A phase plate of fused silica, 17 mm across and 2 mm thick, has a flat 7.8 mm from its centre with corners of 2.2 mm radius, and it must turn with a hollow rotor at up to 600 rpm, centred on the beam and at a known angle. This cell carries it, 300 a year. From the floor of the rotor's 19 mm bore, a 2 mm pin points inward 1.2 mm up, to 7.9 mm from the axis, and a retaining ring 17 mm inside and 18.9 mm outside presses down at 5.5 mm; the beam needs 15 mm clear.

Angle and centre both have to come from the cell itself, so that nothing is adjusted later. Its rim is 18.98 mm across, with 0.02 mm of play in the rotor. The plate's seat repeats the plate's outline with 0.02 mm of room all round, flat included.

The pin's slot is milled in line with that flat. It is 2.4 mm deep from below and ends 0.9 mm under the plate's seat.

The plate rests on a ledge round the 15 mm bore, about 1 mm wide and 0.3 mm at the flat, and lies 0.2 mm below the cell's top. The retaining ring thus presses on the rim and never on the glass. The plate is bonded in.

The cell is turned from 6061, which adds little to the turning mass, and anodised black against stray light.

The model, in build123d:

```python
"""Plate cell. Its rim centres it, and its pin slot lies in line with the seat's flat."""

from build123d import *

LEAD_IN = 0.3
PIN_SLOT = 2.03
LENS_D = 19
LENS_PLAY = 0.02
BEARING_BORE = 20
ROTOR_BORE = 15
CELL_T, PLATE_D, PLATE_T, PLATE_FLAT, PLATE_R = 5.5, 17, 2, 7.8, 2.2  # the phase plate's flat lies along its preferred direction
PIN_SLOT_DEPTH = 2.4
UP = (Align.CENTER, Align.CENTER, Align.MIN)
DOWN = (Align.CENTER, Align.CENTER, Align.MAX)


def upward(z):
    return Plane.XY.offset(z)


def counterclockwise(points):
    area = sum(a[0] * b[1] - a[1] * b[0] for a, b in zip(points, [*points[1:], points[0]]))
    return list(points) if area > 0 else list(points)[::-1]


def section(profile):
    """The half section of a turned piece."""
    with BuildSketch(Plane.XZ) as half:
        Polygon(*counterclockwise(profile), align=None)
    return half.sketch


def panel(x0, x1, y0, y1, r=0):
    """A rectangle between its sides, with round corners."""
    with BuildSketch() as outline:
        with Locations(((x0 + x1) / 2, (y0 + y1) / 2)):
            RectangleRounded(x1 - x0, y1 - y0, r) if r else Rectangle(x1 - x0, y1 - y0)
    return outline.sketch


def flatted(d, flat, r):
    """A circle with a flat on its +y side, and round corners."""
    with BuildSketch() as outline:
        Circle(d / 2)
        add(panel(-d, d, flat, d), mode=Mode.SUBTRACT)
        fillet(outline.vertices().group_by(Axis.Y)[-1], r)
    return outline.sketch


def pin_slot(end, down=False):
    """A slot through a ring's wall on its +y side, which takes a key pin."""
    with Locations((0, BEARING_BORE / 2, end)):
        Box(PIN_SLOT, BEARING_BORE / 2, PIN_SLOT_DEPTH, align=UP if down else DOWN, mode=Mode.SUBTRACT)


PLATE_SEAT = CELL_T - PLATE_T - 0.2


def plate_outline(room=0):
    return flatted(PLATE_D + 2 * room, PLATE_FLAT + room, PLATE_R + room)


def cell_profile():
    r = (LENS_D - LENS_PLAY) / 2
    return [(ROTOR_BORE / 2, 0), (r - LEAD_IN, 0), (r, LEAD_IN), (r, CELL_T), (ROTOR_BORE / 2, CELL_T)]


with BuildPart() as cell:
    revolve(section(cell_profile()), Axis.Z)
    extrude(upward(PLATE_SEAT) * plate_outline(LENS_PLAY), amount=CELL_T, mode=Mode.SUBTRACT)
    pin_slot(0, down=True)

result = cell.part
```
